An air cylinder's stroke is shortened by a stop that screws along its rear rod and strikes the rear cap through a soft bumper. Design the stop. Its front face, where the bumper sits, is the datum at full stroke.

- The rod is 12 mm across up to 6 mm ahead of the datum, with a slimmer neck from there to 3 mm behind it. Behind the neck comes a relief, 8.2 mm across and 2.5 mm long; an M10 x 1.25 thread then runs back to 75 mm.
- The last 6 mm of thread belongs to a lock nut, 17 mm across flats.
- The stop must screw 50 mm forward, over the plain rod, and be turned with a spanner.
- The bumper is 26 mm across. It snaps in by a 17 mm collar, 4.5 mm long, with an 18 mm bead that catches 2.2 mm behind the face.
- Each blow is up to 2.6 kN.
- Visible, indoors; 10,000 a year.

The thread must stay behind while the face moves forward over the plain rod, so only the last 16 mm is tapped M10 x 1.25. The 12.5 mm bore ahead of it clears the 12 mm rod. At 69 mm long the sleeve leaves the nut its 6 mm, and after 50 mm its thread meets the rod's shoulder.

In that last position 2.5 mm of thread hangs over the rod's relief. The remaining 13.5 mm still takes the blow at 2,600 / (π x 9 x 13.5 / 2) = 14 MPa, so plain free-cutting steel is enough, and it turns fast from bar.

The outside is 26 mm, to back the whole bumper. A 17 mm recess, 5 mm deep, takes its collar, and a groove 18.2 mm across from 2 to 4 mm holds the bead. A hexagon, 21 mm across flats and 10 mm long, is milled at the tail beside the lock nut. Nickel plating keeps off rust.

The part in CadQuery (millimetres):

```python
"""Stop sleeve."""

import math
import cadquery as cq

EDGE = 0.5
BREAK = 0.3
ROD_THREAD = 10
ROD_CHAMFER = 1
SLEEVE_D, SLEEVE_L = 26, 69
HEX_FLATS, HEX_L, HEX_CONE = 21, 10, 1.5
SLEEVE_BORE, SLEEVE_THREAD_L = 12.5, 16
COLLAR_D, COLLAR_L = 17, 5
BEAD_D, BEAD_W, BEAD_AT = 18.2, 2, 2


def section(points):
    """Half section through (diameter, z) points, to be revolved about the Z axis."""
    return cq.Workplane("XZ").polyline([(d / 2, z) for d, z in points]).close()


HEX_CORNERS = round(HEX_FLATS / math.cos(math.radians(30)), 1)
SLEEVE_TAIL = [
    (HEX_FLATS, SLEEVE_L), (HEX_CORNERS, SLEEVE_L - ROD_CHAMFER), (HEX_CORNERS, SLEEVE_L - HEX_L), (SLEEVE_D, SLEEVE_L - HEX_L - HEX_CONE)]

thread_at = SLEEVE_L - SLEEVE_THREAD_L
sleeve = section([
    (COLLAR_D + 2 * EDGE, 0), (SLEEVE_D - 2 * BREAK, 0), (SLEEVE_D, BREAK), *SLEEVE_TAIL[::-1], (ROD_THREAD + 2 * BREAK, SLEEVE_L),
    (ROD_THREAD, SLEEVE_L - BREAK), (ROD_THREAD, thread_at), (SLEEVE_BORE, thread_at), (SLEEVE_BORE, COLLAR_L), (COLLAR_D, COLLAR_L),
    (COLLAR_D, EDGE)]).revolve(360, (0, 0, 0), (0, 1, 0))

bead = cq.Workplane("XY").workplane(offset=BEAD_AT).circle(BEAD_D / 2).extrude(BEAD_W)

top = cq.Workplane("XY", origin=(0, 0, SLEEVE_L))
hexagon = top.polygon(6, HEX_FLATS / math.cos(math.radians(30))).extrude(-HEX_L)
hex_cut = top.circle(SLEEVE_D).extrude(-HEX_L).cut(hexagon)

result = sleeve.cut(bead).cut(hex_cut)
```
